- Wipes oil onto a 6 mm steel guide rod as a carriage passes, at up to 3 m/s.
- Two work back to back in one block, pushed apart by a spring 9 mm across. Datum: the middle between them.
- The rods' near surfaces lie 13.5 from the datum. The spring is 9 long when fitted.
- The block's pocket is 10.2 deep and 12 wide inside, with R1.6 corners. At 8.8 from the datum it narrows to a neck of 6.4, which ends at 10.5.
- When the carriage is off its rods, nothing may fall out, and it must slide on again without help.
- Oil arrives in the pocket, between the two.
- 800 a year.

Felt soaks up oil from the pocket and gives it to the rod in a thin film, so no metering parts are needed. A flat T shape can be cut from 10 mm sheet without tooling. That thickness covers the whole 6 mm rod.

From spring to rod there are 9 mm, and that is its length. The foot, 11.6 wide and 3.5 high, is wider than the neck. Off the rod the felt comes out only 0.8 mm before the foot is caught. The nose is 6 mm wide, with 0.2 mm of play on each side in the neck.

The tip narrows to 2 mm over its last 1.5 mm. These two ramps are higher than the 0.8 mm of travel, so the rod's end meets a slope and pushes the felt back. The foot's corners on the nose side have R1.6, as in the pocket.

The part in CadQuery (millimetres):

```python
"""Oiler felt."""

import cadquery as cq

BREAK = 0.5
FELT_T, FELT_L, FELT_NOSE_W, FELT_FOOT_W, FELT_FOOT_H, FELT_R = 10, 9, 6, 11.6, 3.5, 1.6
FELT_TIP_W = 2
FELT_RAMP = 1.5


# The foot stands on y = 0, and the tip wipes the rod..
foot = (
    cq.Workplane("XY")
    .box(FELT_FOOT_W, FELT_FOOT_H, FELT_T, centered=(True, False, False))
    .edges("|Z and <Y")
    .fillet(BREAK)
    .edges("|Z and >Y")
    .fillet(FELT_R)
)

nose = (
    cq.Workplane("XY")
    .polyline([
        (FELT_NOSE_W / 2, FELT_FOOT_H),
        (FELT_NOSE_W / 2, FELT_L - FELT_RAMP),
        (FELT_TIP_W / 2, FELT_L),
        (-FELT_TIP_W / 2, FELT_L),
        (-FELT_NOSE_W / 2, FELT_L - FELT_RAMP),
        (-FELT_NOSE_W / 2, FELT_FOOT_H),
    ])
    .close()
    .extrude(FELT_T)
)

felt = foot.union(nose)

result = felt
```
